The front of a treadmill hides its motor, flywheel and inverter. They need a lid that staff can take off. Heights are from the floor; distances forward are from the handrail posts.

- Lower edge: meets a skirt and side decks at 180. The skirt is 1020 wide, ends 2050 forward and has 110 mm outer corners. The side decks end 1370 forward.
- Belt: 620 wide, top at 170. It comes out from under the lid, over a roller whose axle is 1420 forward.
- Tallest part inside: the flywheel, to 203.
- Four posts with M6 threads: tops at 227.8, 430 to either side, at 1550 and 1950 forward.
- Four more rests: tops at 226.8, at 110 right and 160 left, 1530 and 1860 forward.
- Load: spare leg cuffs, and now and then a foot, 1325 N.
- Wiped with disinfectant. 80 a year, and no money for an injection mould.

A shallow tray over a metre wide, at 80 a year, is a vacuum forming: ABS, 4.2 mm thick, with one mould and a routed edge.

The inside of the roof lies at 227.8 mm and the outside at 232. Under it a 12 mm board of birch plywood carries the load, and leaves the flywheel about 13 mm of air. For the board, posts and rests have to end 12 mm lower than the brief has them, at 215.8 and 214.8, which is asked of their designer. The roof can't rise instead: a seat's arm lies over its rear corner at 237. Four 6.6 mm holes, through sheet and board, take M6 × 25 screws. The other rests end 1 mm below the posts, and the board sinks onto them under a foot.

The sheet alone is too weak for a foot. Over the flywheel, posts and rests stand 270 mm apart. Even if a strip of roof 300 mm wide is held fast at both, 1325 N in its middle gives 1325 × 270 / 8 = 44,700 Nmm. On a section of 300 × 4.2² / 6 = 882 mm³ that is 51 MPa, and ABS yields at about 40. The foot could press the sheet onto the turning flywheel. So the board is glued under the whole flat of the roof, with an elastic glue, as ABS grows more with heat than wood. It ends 20 mm inside the lid's lower edge, clear of the rounding, and has a groove 2 mm deep for the crease. Its outer grain runs forward, because that way the supports stand furthest apart, 400 mm against 320 across.

A strip of board 300 mm wide, merely resting at both ends of those 400 mm, takes 1325 × 400 / 4 = 132,500 Nmm. On the 10 mm left under the groove, 300 × 10² / 6 = 5000 mm³, that is 27 MPa, and birch plywood breaks at about 40. With 300 × 12³ / 12 = 43,200 mm⁴ and a modulus of about 10,000 MPa, the strip sags 1325 × 400³ / (48 × 10,000 × 43,200) = 4 mm. The 270 mm across add about 2 mm and the lower rests 1 mm, so under a foot the flywheel still has about 6 mm of air. The model below is the formed sheet; the board is a piece of its own.

The walls lean in by 5 degrees to leave the mould, and the top edge is rounded to 15 mm. At the rear two wings reach back to the side decks and cover the roller's ends. Between them the edge stops 1430 mm forward, 10 mm above the belt, which moves away from it there. A shallow crease, 2 mm deep, runs across the top.

CAD program (CadQuery, mm):

```python
"""Hood: the formed sheet. The plywood board glued under its roof is a piece of its own."""

import cadquery as cq

DECK_Z = 180
HOOD_Z = 232
HALF_W = 510
DECK_END = -1370
FRONT_Y = -2050
NOSE_R = 110
HOOD_POSTS = [(x, y) for x in (-430, 430) for y in (-1550, -1950)]
HOOD_T, HOOD_NOTCH, HOOD_DRAFT, HOOD_CREASE, CREASE_W, CREASE_D = 4.2, (290, -1430), 5, -1795, 24, 2


def hood_shape(inset):
    """The hood as a solid, or what lies so far inside it; its two wings reach back to the side decks."""
    x, y, out, back = HOOD_NOTCH[0] + inset, HOOD_NOTCH[1] - inset, HALF_W - inset, DECK_END - inset
    front, top = FRONT_Y + inset, HOOD_Z - inset
    nose, tip, root = NOSE_R - inset, 26 - inset, 14 + inset
    crease = (
        cq.Workplane("YZ")
        .polyline([
            (HOOD_CREASE, top - CREASE_D),
            (HOOD_CREASE + CREASE_W, top + CREASE_D),
            (HOOD_CREASE - CREASE_W, top + CREASE_D),
        ])
        .close()
        .extrude(HALF_W, both=True)
    )
    return (
        cq.Workplane("XY", origin=(0, 0, DECK_Z))
        .moveTo(nose - out, front)
        .lineTo(out - nose, front)
        .tangentArcPoint((nose, nose))
        .lineTo(out, back - tip)
        .tangentArcPoint((-tip, tip))
        .lineTo(x + tip, back)
        .tangentArcPoint((-tip, -tip))
        .lineTo(x, y + root)
        .tangentArcPoint((-root, -root))
        .lineTo(root - x, y)
        .tangentArcPoint((-root, root))
        .lineTo(-x, back - tip)
        .tangentArcPoint((-tip, tip))
        .lineTo(tip - out, back)
        .tangentArcPoint((-tip, -tip))
        .lineTo(-out, front + nose)
        .tangentArcPoint((nose, -nose))
        .close()
        .extrude(top - DECK_Z, taper=HOOD_DRAFT)
        .faces(">Z")
        .edges()
        .fillet(15 - inset)
        .cut(crease)
    )


outside, inside = hood_shape(0), hood_shape(HOOD_T)
post_holes = (
    cq.Workplane("XY", origin=(0, 0, HOOD_Z))
    .pushPoints(HOOD_POSTS)
    .circle(6.6 / 2)
    .extrude(-HOOD_T)
)

result = outside.cut(inside).cut(post_holes)
```
